Eighteen wheels on each robot turn on fixed 20 mm axles, and each needs something to keep it from sliding off. One part should serve them all, 720 a year.

The axle's end stands 0.3 mm beyond the outer bearing and has an M8 thread, 20 mm deep, with a 1 mm chamfer round its edge. The bearing is a 6004; its inner ring, 20 mm bore and about 27 mm outside, slides on the axle and should keep that 0.3 mm of float. Only the inner ring may be touched. When the robot turns on the spot, the ground pushes a wheel outward with up to 750 N. Measured from the track's middle, the axle ends at 36.3 mm, and nothing may stand out past the track's edge at 80 mm. Mud and disinfectant reach it.

The cap must stop on the axle and overlap the bearing's inner ring without clamping it. A plain round piece does both: its flat face lands on the axle's end, and the 0.3 mm step sets the float.

The outside is 26 mm, under the ring's 27, so it cannot rub the seal or the outer ring. After a 0.5 mm chamfer the face is 25 mm across and laps the ring by 2.5 mm all round, ample for 750 N.

I make it 34 mm long instead of a thin disc. An M8 × 50 screw then has more than four diameters of free length to stretch, which helps it keep its preload, and 16 mm of thread. Its head ends at about 78 mm, inside the track's edge, where a key reaches it easily.

It is turned from 6061-T6 bar, parted off and anodised. The bore is 9 mm, and the outer corner has a 3 mm chamfer.

CAD program (FreeCAD, mm):

```python
"""Hub cap. Z points outward from the face that lands on the axle's end, 36.3 mm from the track's middle."""

import FreeCAD as App
import Part
from FreeCAD import Vector

CLEAR = {3: 3.4, 4: 4.5, 5: 5.5, 6: 6.6, 8: 9, 10: 11}  # clearance holes by thread
lead = 0.5  # lead-in chamfer
collar_d, hub_cap_l = 26, 34

cap = Part.makeCylinder(collar_d / 2, hub_cap_l)
cap = cap.makeChamfer(lead, [e for e in cap.Edges if abs(e.CenterOfMass.z) < 0.01])
cap = cap.makeChamfer(3, [e for e in cap.Edges if abs(e.CenterOfMass.z - hub_cap_l) < 0.01])

bore = Part.makeCylinder(CLEAR[8] / 2, hub_cap_l + 2, Vector(0, 0, -1))

result = cap.cut(bore)
Part.show(result)
```
